A motor's terminal box is opened to splice its leads and must then shut again to IP44; this seal lies between its flat lid, 121 × 65 mm, and its rim. From the lid's centre, two M4 screws stand at (48, −22.5) and (−48, 22.5) mm, in collars 6.1 mm across that stop the lid 1.5 mm above the rim, while the other two corners have no screw. The rim is 120 × 63 mm outside, with only a 1.5 mm edge at its ends, 7 mm lips along its sides and ears under the screws that reach in to 16.5 mm from the long centreline, and 20,000 seals are needed a year.

Two corners are pressed only by the lid's own stiffness, so the seal has to be soft. Closed-cell foam 2.4 mm thick is squeezed to the 1.5 mm that the collars allow, (2.4 − 1.5) / 2.4 = 37.5%, and still follows a lid that bows a little.

It is cut from sheet on a steel-rule die. The sheet is self-adhesive, so the seal comes off with the lid and leaves the box open for splicing.

The window is 106 × 30 mm. Its long edges lie 15 mm from the centreline, so foam covers the ears completely. The end bands are 9 mm wide and reach 5.5 mm inside the thin end walls and 2 mm outside them, which allows for a lid set slightly off centre.

Holes of 6.5 mm pass the collars with 0.2 mm all round and leave 4.25 mm of foam beside the window. The outline is 124 × 68 mm, 1.5 mm beyond the lid on every side.

The model, in CadQuery:

```python
"""Lid gasket."""

import cadquery as cq

BOX_CORNER = 4.2
LID_WINDOW = (106, 30)
COLLAR_HOLE = 6.5
LID_GASKET = (124, 68)
LID_SCREWS = ((48, -22.5), (-48, 22.5))
FOAM = 2.4

window = (
    cq.Workplane("XY")
    .rect(*LID_WINDOW)
    .extrude(FOAM)
    .edges("|Z")
    .fillet(BOX_CORNER)
)

gasket = (
    cq.Workplane("XY")
    .rect(*LID_GASKET)
    .extrude(FOAM)
    .edges("|Z")
    .fillet(BOX_CORNER)
    .cut(window)
    .faces(">Z")
    .workplane(origin=(0, 0, 0))
    .pushPoints(LID_SCREWS)
    .hole(COLLAR_HOLE)
)

result = gasket
```
